A navigation lidar looks over the roof of a feeding vehicle from the top of a post; this part is the post's lower half, 40 a year. Datum is the roof, where the part stands over a 30 mm cable hole. An upper tube of 42 mm outside diameter slides 60 mm into it, is set to height and welded, and brings the lidar's seat to 545 mm. Right behind stands a guard rail whose top is 318 mm up; the joint must stay open to the welder above it. Under the rail a toe plate, 205 mm high, stands 12 mm behind the post. A camera's pad, 40 mm wide and 110 high, is welded to the front with its centre 55 mm up, and the camera's lead enters the post there through a 10 mm rubber sleeve. The head weighs about 3 kg and shakes with up to 1 g. Rain and washing.

The upper tube picks the size: standard 48.3 × 3 mm tube has a 42.3 mm bore, so a 42 mm tube has 0.15 mm all round. Stock tube does not hold that: 0.5 mm off its diameter and a wall a tenth too thick bring the bore down to 41.2 mm, and the weld seam stands proud inside. So the top 65 mm is bored out to 42.3 mm, +0.2/0. Tube that errs the other way is already up to 43.4 mm wide; there the cut only trims the seam, and the weld bridges the 0.7 mm all round.

Strength is no issue. Three kilograms at 1 g, some 600 mm up, bend the foot with 18 N m, which is 4 MPa. What counts is that the lidar does not shake, and the wide tube, welded to the roof all round, serves that. But the order of assembly puts the toe plate in first, and no torch gets into the 12 mm between them. That order must change: the foot is welded before the toe plate goes in.

It is sawn square to 330 mm. That puts the joint 12 mm above the guard rail, where a torch can get round it.

Both leads run inside, out of the weather and away from anyone's hands, and drop through the roof's hole. Besides the bore at the top, the only machining is one 10 mm hole in the front wall, 55 mm up, behind the camera's pad. S235 welds easily to roof, pad and upper tube, and is painted with them.

CAD program (build123d, mm):

```python
"""Mast."""

from functools import cache
from build123d import *

MAST = (48.3, 3)
MAST_L = 330
CAMERA_WAY_D = 10
CAMERA_V = 55
X, Y, Z = Vector(1, 0, 0), Vector(0, 1, 0), Vector(0, 0, 1)
CUT = Mode.SUBTRACT


def at(x=0, y=0, z=0, up=Z, along=None):
    """A place whose z points up and whose x points along."""
    return Location(Plane((x, y, z), x_dir=(Y if abs(up.X) > 0.9 else X) if along is None else along, z_dir=up))


def bores(d, places, depth):
    """Holes into the open part, down the z of each place."""
    with Locations(*places):
        Hole(d / 2, depth)


@cache
def make_tube(d, wall, length):
    with BuildPart() as part:
        with BuildSketch():
            Circle(d / 2)
            Circle(d / 2 - wall, mode=CUT)
        extrude(amount=length)
    return part.part


@cache
def make_mast():
    with BuildPart() as part:
        add(make_tube(*MAST, MAST_L))
        bores(CAMERA_WAY_D, [at(0, -MAST[0] / 2, CAMERA_V, -Y)], 6)
    return part.part


result = make_mast()
```
